The drive electrics of a wire carousel need a housing inside its side frame. From the two mounting straps to the outer cladding there are 124 mm, lid and screw heads included. The bay is 790 mm wide.

Datum is the middle of the housing's back. The straps have M6 threads at 190 mm to each side and 230 mm up and down, and one more for the earth screw, centred 230 mm below.

Inside go an inverter (130 wide, 206 high, 103 deep, screws on 110 x 190) and a row of rail devices, 335 long, 99 high and 98 deep, on a rail with screws 360 apart. Five cables enter through M16 glands. A separate lid is screwed on at four points, 462 mm apart across and 400 mm up. Its top folds back over the whole box as a roof. Oil can drip from chains overhead. One per machine, 60 a year.

Depth is the tight dimension. The inverter needs 103 mm, and the lid and its screws must stay clear of the cladding. I make the box 115 mm deep, which leaves about 10 mm in front of the inverter.

At 440 x 520 mm, the inverter fits above and the rail below, with space between for wiring. It is a folded tray in 1.5 mm DC01, laser cut with all its holes. Sixty a year doesn't justify a drawing die.

The long sides turn outward in 22 mm lips. The lid's screws go in there, outside the cavity, where their points can't reach a cable. The top and bottom walls rise to within 0.3 mm of the lid, to close the gap beside the lips.

All five gland holes, 16.5 mm, are in the underside, away from dripping oil. The tray's two upper corners are relieved for folding and stand open by 3 mm, so there it is the lid's roof that keeps the oil out. Holes of 6.6 mm meet the straps' threads, with one for the earth screw. The inverter and the rail are held by tapping screws in 3.3 mm holes.

CAD program (build123d, mm):

```python
"""Enclosure, drawn lying on its back: +Y is up as mounted, and +Z points to the lid."""

from build123d import *

PILOT = 3.3
BOX_W = 440
BOX_H = 520
BOX_D = 115
BOX_T = 1.5
BOX_LIP = 22
BOX_BOLTS = (380, 460)
LID_SCREWS = (462, 400)
GLAND_YS, RESISTOR_GLAND, MOTOR_GLAND, GLAND_H = (-150, -100, -53), -195, 185, 47  # all in its underside
DIN_V = -110
DIN_SCREWS = 360
INVERTER_AT = (30, 110)
INVERTER_SCREWS = (110, 190)
EARTH_AT = (0, -BOX_BOLTS[1] / 2)
LOW = (Align.CENTER, Align.CENTER, Align.MIN)


def grid(across, up):
    return [(u * across / 2, v * up / 2) for u in (-1, 1) for v in (-1, 1)]


def channel_section(web, leg, t, radius=None):
    """A folded U with its back on the X axis and its legs toward +Y; the inside radius is one thickness, unless given."""
    radius = radius or t
    with BuildSketch() as section:
        with Locations((0, leg)):
            RectangleRounded(web, 2 * leg, radius + t)
            RectangleRounded(web - 2 * t, 2 * (leg - t), radius, mode=Mode.SUBTRACT)
            Rectangle(web, leg, align=(Align.CENTER, Align.MIN), mode=Mode.SUBTRACT)
    return section.sketch


def pan(w, h, deep, t, radius=None):
    """A tray with four flanges and relieved corners, its floor on z = 0."""
    relief = (radius or t) + 2 * t
    with BuildPart() as tray:
        extrude(Plane.XZ * channel_section(w, deep, t, radius), amount=h / 2 - relief, both=True)
        extrude(Plane.YZ * channel_section(h, deep, t, radius), amount=w / 2 - relief, both=True)
    return tray.part


DEVICE_SCREWS = {
    "rail": [(u * DIN_SCREWS / 2, DIN_V) for u in (-1, 1)],
    "inverter": [(INVERTER_AT[0] + u, INVERTER_AT[1] + v) for u, v in grid(*INVERTER_SCREWS)],
}

with BuildPart() as box:
    add(pan(BOX_W, BOX_H, BOX_D - 2 * BOX_T, BOX_T))
    with Locations((0, 0, BOX_D - 2 * BOX_T)), GridLocations(0, BOX_H - BOX_T, 1, 2):
        Box(BOX_W - 6 * BOX_T, BOX_T, 2 * BOX_T - 0.3, align=LOW)  # top and bottom reach the lid
    with BuildSketch(Plane.XZ):  # a lip turns outward on each long side
        with Locations((BOX_W / 2 - BOX_T + BOX_LIP, BOX_D)):
            add(channel_section(2 * BOX_LIP, 3 * BOX_T, BOX_T), rotation=180)
            Rectangle(BOX_LIP, BOX_LIP, align=(Align.MIN, Align.MAX), mode=Mode.SUBTRACT)
        mirror(about=Plane.YZ)
    extrude(amount=BOX_H / 2 - 3 * BOX_T, both=True)
    with Locations(EARTH_AT, *grid(*BOX_BOLTS)):
        Hole(3.3)
    with Locations(*sum(DEVICE_SCREWS.values(), grid(*LID_SCREWS))):
        Hole(PILOT / 2)
    with BuildSketch(Plane.XZ), Locations(*[(y, GLAND_H) for y in (*GLAND_YS, RESISTOR_GLAND, MOTOR_GLAND)]):
        Circle(8.25)
    extrude(amount=BOX_H, mode=Mode.SUBTRACT)

result = box.part
```
